First link of a prosthetic finger, 300 a year. Datum: root axis; x toward the knuckle, y away from the grip.

- Root: a 1.6 mm pin through a 4 mm thick arm, whose end has a 2.5 mm radius.
- x = 7.5: a fixed 4 mm cross pin steers the link.
- Up to there it runs in a 10 mm wide slot, which takes side loads.
- Knuckle at (45.7, −2): a 3.6 mm journal. The outer link forks round it with a 10 mm gap, free to radius 8.7, and rests bent 29.5° toward the grip.
- The outer link yields 30° outward. Its two stops need a tooth within radius 12: along the resting outer link's axis, faces 1.8 and 4.8 mm to the outside of the journal's centre.
- Round the journal lies a two-turn spring, 1.6 mm wire, 12 mm mean diameter. Its 14 mm leg bears on this link's gripping side. The other leg lies in the outer link, 6 mm to the gripping side of the journal's centre, and swings with it.

Load: 5 N at the fingertip, 93 mm from the root.

The link is a lever with a fork at one end and a spring housing at the other. I print it in ABS on its side, so the layers run along it and the housing opens upward. The pivots are drilled afterwards, and the steering pin's hole is reamed to 4 mm for a press fit.

It keeps 9.6 mm of width right to the root, so the slot's walls guide it there. The fork's gap is 4.7 mm, wider than the arm needs, because one cheek is printed on support.

At the steering pin the shank is 7.2 mm high. The load gives 5 × 85 = 425 N mm, and with the hole taken out the section modulus is 69 mm³: 6 MPa.

The head has a radius of 8.3 mm. A ring groove takes the coil and leaves a core of 4.6 mm radius round the journal; a straight groove takes the leg. The stop tooth is 3 mm thick and 10.8 mm long.

The model, in CadQuery:

```python
"""Finger inner link."""

import math
import cadquery as cq

FIT = 0.2  # room round what lies in a printed pocket
HUB_HALF = 2.5
HUB_ARM_T = 4
HUB_PLAY = 0.05
ROOT_PIN_D = 1.6
GUIDE_AT = 7.5
GUIDE_D = 4
LINK_W, CROTCH_X, SHANK_X, SHANK_HALF, SHANK_STRAIGHT_X = 9.6, 3.2, 7, 3.6, 25.7
FORK_GAP = HUB_ARM_T + 0.7  # wide, since one cheek is printed on support
KNUCKLE = (45.7, -2)  # joint 2 on the inner link
KNUCKLE_R = 8.3
KNUCKLE_BEND = 29.5
SPACER_D = 3.6
TOOTH_L, TOOTH_Y = 10.8, (1.8, 4.8)  # the knuckle's stop
SPRING_WIRE = 1.6
SPRING_R = 6
SPRING_PITCH = 1.7
SPRING_ROOT_LEG = 14
SPRING_WRAP = 720
SPRING_START_Z, SPRING_ARBOR_R = -1.1, 4.6


def sin(a):
    return math.sin(math.radians(a))


def cos(a):
    return math.cos(math.radians(a))


def polar(r, a):
    return r * cos(a), r * sin(a)


ON_KNUCKLE = cq.Location((*KNUCKLE, 0), (0, 0, 1), -KNUCKLE_BEND)  # the outer link on the inner one


def sector(r, angles, z):
    """A part of a ring about Z."""
    return (
        cq.Workplane("XZ")
        .polyline([(r[0], min(z)), (r[1], min(z)), (r[1], max(z)), (r[0], max(z))])
        .close()
        .revolve(angles[1] - angles[0], (0, 0), (0, 1))
        .rotate((0, 0, 0), (0, 0, 1), angles[0])
    )


HUB_PIN_BORE = ROOT_PIN_D + HUB_PLAY
SPRING_END_Z = SPRING_START_Z + SPRING_PITCH * SPRING_WRAP / 360


def make_finger_inner_link():
    """A fork over the root's arm, the steering pin's hole, and a head that houses the spring.

    It keeps its full width to the root, so the slot's walls take a side load on the finger.
    """
    centre, half, room = cq.Vector(*KNUCKLE), LINK_W / 2, SPRING_WIRE / 2 + 0.15
    back, tip, belly = (
        (centre + cq.Vector(*polar(KNUCKLE_R, angle))).toTuple()[:2] for angle in (94, -17, 232)
    )

    floor, leg = SPRING_START_Z - room, SPRING_ROOT_LEG + 0.6
    pocket = (
        cq.Workplane("XY", origin=(0, 0, floor))
        .circle(SPRING_R + room + FIT)
        .extrude(LINK_W)
        .union(
            cq.Workplane("XY", origin=(-leg, -SPRING_R, floor))
            .box(leg, 2 * room, LINK_W, centered=(False, True, False))
        )
        .edges("|Z")
        .edges(cq.selectors.NearestToPointSelector((-SPRING_R, room - SPRING_R, floor + half)))
        .fillet(0.6)
        .cut(cq.Workplane("XY", origin=(0, 0, floor)).circle(SPRING_ARBOR_R).extrude(LINK_W))
        .union(sector((SPRING_R, KNUCKLE_R + 1), (-98, -3), (SPRING_END_Z - room - 0.3, half)))  # the other leg swings here
    )

    tooth = (
        cq.Workplane("XY", origin=(0, TOOTH_Y[0], 0))
        .box(TOOTH_L, TOOTH_Y[1] - TOOTH_Y[0], LINK_W, centered=(False, False, True))
        .edges("|Z and >X")
        .fillet(0.5)
    )

    hub = (
        cq.Workplane("XY")
        .moveTo(0, HUB_HALF)
        .threePointArc((-HUB_HALF, 0), (0, -HUB_HALF))
        .lineTo(SHANK_X, -SHANK_HALF)
        .lineTo(SHANK_X, SHANK_HALF)
        .close()
        .extrude(half, both=True)
    )

    part = (
        cq.Workplane("XY")
        .moveTo(SHANK_X, SHANK_HALF)
        .lineTo(SHANK_X, -SHANK_HALF)
        .lineTo(SHANK_STRAIGHT_X, -SHANK_HALF)
        .tangentArcPoint(belly, relative=False)
        .threePointArc(tip, back)
        .close()
        .extrude(half, both=True)
        .faces("|Z")
        .edges("not <X")
        .chamfer(0.5)
        .union(tooth.val().moved(ON_KNUCKLE))
        .union(hub)
        .cut(cq.Workplane("XY").box(2 * CROTCH_X, 2 * SHANK_HALF, FORK_GAP))
        .cut(pocket.val().moved(ON_KNUCKLE))
    )
    for at, d in INNER_LINK_HOLES:
        part = part.cut(cq.Workplane("XY").moveTo(*at).circle(d / 2).extrude(LINK_W, both=True))
    return part


INNER_LINK_HOLES = [((0, 0), HUB_PIN_BORE), ((GUIDE_AT, 0), GUIDE_D), (KNUCKLE, SPACER_D + 0.1)]

result = make_finger_inner_link()
```
